- The working end of a consistency tool. It drops into cement paste and shows how stiff the paste is.
- To ISO 9597: 10 ± 0.05 mm across, with a flat, square-edged tip.
- Datum: the tip. At 49 mm it meets a soldered cap, whose flange adds the last millimetre of the 50 mm length. The cap's spigot is 8.95 mm across and 2 mm long.
- The cap weighs 3.3 g and the finished tool must weigh 9.5 ± 0.2 g, to match the other tools on the same rod.
- Load: 3 N in use, with an occasional drop onto glass.
- Wet, alkaline cement. 2,000 a year.

A solid steel cylinder of this size weighs 30 g, and only about 6.2 g is allowed. Solid aluminium would still weigh about 10 g, and wet cement attacks it. So this is a deep stainless cup, closed at the tip.

The outside is 10 h9 bright bar, left as drawn: 9.96 to 10 mm is already inside the tolerance, and a wall this thin would not stand turning. The bar is faced to 49 mm, then drilled and reamed to 9 mm while the collet backs it. An ordinary 8.8 mm drill has a 2.6 mm point, which would pierce the floor, so it stops with its point short of 48 mm and a flat-bottomed drill finishes the hole before the reamer goes in. That leaves a 0.5 mm wall and a 1 mm floor, and the cup weighs 6.3 g. The wall is thinner than a shop likes, but the mass demands it.

The reamer stops 0.5 mm short of the floor, where the drilled 8.8 mm remains. The 9 mm mouth takes the cap's spigot with 0.05 mm on the diameter for solder. The tip's edge stays sharp.

The model, in OpenSCAD:

```openscad
// Plunger. A cup; its flat tip is at z = 0, and its edge stays sharp.

$fn = 96;

// a reamer's cut, and how far it stops from a floor
REAM_STOCK = 0.2;
REAM_SHORT = 0.5;
PLUNGER_D = 10;
PLUNGER_L = 50;
// hollow, to be as light as the other tools
PLUNGER_BORE = 9;
PLUNGER_FLOOR = 1;
CAP_T = 1;
CUP_L = PLUNGER_L - CAP_T;

eps = 0.01;

module plunger() {
    depth = CUP_L - PLUNGER_FLOOR;
    difference() {
        cylinder(d = PLUNGER_D, h = CUP_L);
        translate([0, 0, CUP_L - depth])
            cylinder(d = PLUNGER_BORE - REAM_STOCK, h = depth + eps);
        translate([0, 0, CUP_L - depth + REAM_SHORT])
            cylinder(d = PLUNGER_BORE, h = depth - REAM_SHORT + eps);
    }
}

plunger();
```
